Beside a pressure washer's motor, this part carries under 2 kg of mains controls and must itself be earthed. The datum is the centre of the motor's face; x points to the pump, z up.

Two 3/8 in pump bolts at y = -53, z = ±53 can clamp it on the pump flange at x = 22. Two supports end at x = -190 and -85, y = -104, z = -74, with M6 bolts from below. The motor's radius is 83 mm, and its terminal box reaches y = -100. From x = -179 to -45 a capacitor cover on the motor rises to z = 115 and reaches out to y = -61. At the outer face of its flange the pump's body is 101 mm across, centred on the motor's axis. The controls face outward: a contactor on two M5 fixings 72 mm apart, an earth point, two M20 cord glands, and a 216 × 134 mm cover centred at x = -120, z = 25. The cover has M6 fixings at (±98, 0) and (±38, ±56) from its centre. The supply cord, 11 mm thick, leaves towards the pump. Expect spray and vibration; 3,000 a year.

The controls need a flat, sealed face, and the supports lie in two other planes. One folded sheet gives all three: 2 mm steel, laser-cut, bent and powder-coated.

The upright plate is 255 × 174 mm. Its inner face is at y = -119, 19 mm clear of the terminal box. An end flange goes under the two pump bolts and is notched to clear the pump's body. A sole along the bottom stands on the two supports, with 8.7 mm holes for clinched M6 nuts, so the bolts go in from below.

The top edge folds back as a hood. It stiffens the plate and roofs the glands behind it, and it widens near the pump end. An 8 mm relief rounds the inner corner of that step.

The cover, contactor and earth fixings are holes for clinched studs, which leave no open hole into the electrical space. The cord passes the end flange through a 19 mm hole, sized for a grommet. All bends have one 2 mm inside radius.

The model, in OpenSCAD:

```openscad
// Control bracket. The brief's datum, the centre of the motor's face, is at (165, 62, 233.9) here; the axes point the same way.

$fn = 96;
eps = 0.01;

SHEET = 2;
BEND_R = 2;
PAD_Z = 145;
FACE_PCD = 149.2;
SHAFT_H = 88.9;
FACE_X = 165;
MOTOR_Y = 62;
MOTOR_Z = PAD_Z + SHAFT_H;
FACE_BOLTS = [for (a = [135, 225]) FACE_PCD / 2 * [cos(a), sin(a)]];
FLANGE_T = 22;
FLANGE_HOLE = 10.5;
PLATE_Y = -59;
PLATE_X = [-66, FACE_X + FLANGE_T + SHEET];
PLATE_Z = [164, 338];
// a flange behind the plate stands on two posts
SOLE_X = [-40, 110];
SOLE_Y = -30;
SOLE_Z = PLATE_Z[0] - BEND_R - SHEET;
POSTS = [for (x = [-25, 80]) [x, -42]];
CLINCH_HOLE = 8.7;
HOOD_Y = -10;
HOOD_WIDE_Y = 30;
HOOD_STEP_X = 124;
HOOD_RELIEF = 8;
EAR_Y = 21;
NOTCH_Y = -11;
NOTCH_H = 38;
BOX_X = 45;
BOX_Z = 259;
BOX_RIB_PITCH = 64;
BOX_BOLTS = [[-98, 0], [98, 0], for (x = [-38, 38], z = [-56, 56]) [x, z]];
GRIPS = [[BOX_X + BOX_RIB_PITCH, 286], [72, 282]];
GRIP_HOLE = 21;
CONTACTOR_AT = [3, BOX_Z];
CONTACTOR_SCREWS = 72;
EARTH_AT = [82, 238];
// clinched studs leave no open hole in the box and no nut behind the plate
STUD_D = 5;
BOX_STUD_D = 6;
CORD_Y = -6;
CORD_Z = 315;
CORD_HOLE = 19;
SIDES = [-1, 1];

PLATE_HOLES = [
    for (p = BOX_BOLTS) [BOX_X + p[0], BOX_Z + p[1], BOX_STUD_D],
    for (p = GRIPS) [p[0], p[1], GRIP_HOLE],
    [EARTH_AT[0], EARTH_AT[1], STUD_D],
    for (side = SIDES) [CONTACTOR_AT[0] + side * CONTACTOR_SCREWS / 2, CONTACTOR_AT[1], STUD_D]
];
EAR_HOLES = [
    [CORD_Y, CORD_Z, CORD_HOLE],
    for (p = FACE_BOLTS) [MOTOR_Y + p[0], MOTOR_Z + p[1], FLANGE_HOLE]
];
CORNER = 2 * SHEET + BEND_R;  // relief where the two bends meet

x0 = PLATE_X[0];
x1 = PLATE_X[1];
z0 = PLATE_Z[0];
z1 = PLATE_Z[1];
leg = 20;
y0 = PLATE_Y + leg;

// Points of a quarter bend about (c, c), from angle a0 to a1.
function bend(c, r, a0, a1) =
    let (n = ceil($fn / 4))
    [for (i = [0:n]) let (a = a0 + (a1 - a0) * i / n) [c + r * cos(a), c + r * sin(a)]];

// A bent corner at the origin, with legs a along x and b along y.
module angle_section(a, b, t, r, length) {
    c = r + t;  // centre of the bend
    linear_extrude(length)
        polygon([
            [a, 0], [a, t],
            each bend(c, r, 270, 180),
            [t, b], [0, b],
            each bend(c, c, 180, 270)
        ]);
}

module plate() {
    translate([x0, PLATE_Y, z0])
        cube([x1 - CORNER - x0, SHEET, z1 - CORNER - z0]);
}

module top_bend() {
    translate([x1 - CORNER, PLATE_Y, z1])
        rotate([-90, 0, 90])
            angle_section(leg, leg, SHEET, BEND_R, x1 - CORNER - x0);
}

module side_bend() {
    translate([x1, PLATE_Y, z0])
        rotate([0, 0, 90])
            angle_section(leg, leg, SHEET, BEND_R, z1 - CORNER - z0);
}

module sole() {
    translate([SOLE_X[0], PLATE_Y, SOLE_Z])
        rotate([90, 0, 90])
            angle_section(SOLE_Y - PLATE_Y, leg, SHEET, BEND_R, SOLE_X[1] - SOLE_X[0]);
}

module hood() {
    translate([0, 0, z1 - SHEET])
        linear_extrude(SHEET)
            polygon([
                [x0, y0 - eps], [x1 - CORNER, y0 - eps],
                [x1 - CORNER, HOOD_WIDE_Y], [HOOD_STEP_X, HOOD_WIDE_Y],
                [HOOD_STEP_X, HOOD_Y], [x0, HOOD_Y]
            ]);
}

module ear() {
    translate([x1 - SHEET, 0, 0])
        rotate([90, 0, 90])
            linear_extrude(SHEET)
                polygon([
                    [y0 - eps, z0], [EAR_Y, z0],
                    [EAR_Y, MOTOR_Z - NOTCH_H], [NOTCH_Y, MOTOR_Z - NOTCH_H],
                    [NOTCH_Y, MOTOR_Z + NOTCH_H], [EAR_Y, MOTOR_Z + NOTCH_H],
                    [EAR_Y, z1 - CORNER], [y0 - eps, z1 - CORNER]
                ]);
}

// A cutter through one sheet that lies on z = 0.
module sheet_hole(d) {
    translate([0, 0, -eps])
        cylinder(d = d, h = SHEET + 2 * eps);
}

difference() {
    union() {
        plate();
        top_bend();
        side_bend();
        sole();
        hood();
        ear();
    }

    for (h = PLATE_HOLES)
        translate([h[0], PLATE_Y, h[1]])
            rotate([-90, 0, 0])
                sheet_hole(h[2]);

    for (h = EAR_HOLES)
        translate([x1 - SHEET, h[0], h[1]])
            rotate([0, 90, 0])
                sheet_hole(h[2]);

    for (p = POSTS)
        translate([p[0], p[1], SOLE_Z])
            sheet_hole(CLINCH_HOLE);

    translate([HOOD_STEP_X, HOOD_Y, z1 - SHEET])
        sheet_hole(HOOD_RELIEF);
}
```
